An M6 terminal stud leaves a steel motor shell, 113 mm outside and 5 mm thick, through a 10 mm radial hole, and this part keeps the stud, its 12 mm washer and its nut off the shell at 24 V and up to 32 A. A second insulator fills the hole from inside up to 2.7 mm below the shell's crown. The nut clamps the part against a shell that may reach 100 °C, and tries to turn it; two go into each motor, so 2,000 are needed a year.

I make it a flanged sleeve in PBT-GF30 V0, which insulates, resists creep under the nut and doesn't feed a flame if a loose terminal overheats.

The flange is 17.5 mm across, so its rim stands 2.75 mm outside the washer. Its underside is hollowed to the shell's 56.5 mm radius. That spreads the clamping force and stops the part turning with the nut. Over the crown the flange is 1.9 mm thick.

The sleeve is 9.7 mm outside and 6.4 mm inside, and centres the stud in its hole. It goes 2.3 mm into the wall and stops 0.4 mm short of the inner insulator. If the two met first, the nut would clamp them on each other and not on the shell. The top edge is rounded by 1.2 mm. Nothing is undercut, so two mould halves make it.

CAD program (CadQuery, mm):

```python
"""Insulator. z runs inward from its top; the flange's underside fits the shell."""

import cadquery as cq

MOTOR_D = 113
SHELL_BORE = 103
INSULATOR_D, INSULATOR_TOP, INSULATOR_ROUND = 17.5, 58.4, 1.2
SLEEVE_D = 9.7
SLEEVE_BORE = 6.4
SLEEVE_GAP = 0.4
WALL_MIDDLE = (MOTOR_D + SHELL_BORE) / 4

shell = (
    cq.Workplane("YZ", origin=(0, 0, INSULATOR_TOP))
    .circle(MOTOR_D / 2)
    .extrude(INSULATOR_D, both=True)
)
sleeve = (
    cq.Workplane("XY")
    .circle(SLEEVE_D / 2)
    .extrude(INSULATOR_TOP - WALL_MIDDLE - SLEEVE_GAP / 2)
)

insulator = (
    cq.Workplane("XY")
    .circle(INSULATOR_D / 2)
    .extrude(INSULATOR_TOP - WALL_MIDDLE)
    .faces("<Z")
    .edges()
    .fillet(INSULATOR_ROUND)
    .cut(shell)
    .union(sleeve)
    .faces("<Z")
    .workplane(origin=(0, 0, 0))
    .hole(SLEEVE_BORE)
)

result = insulator
```
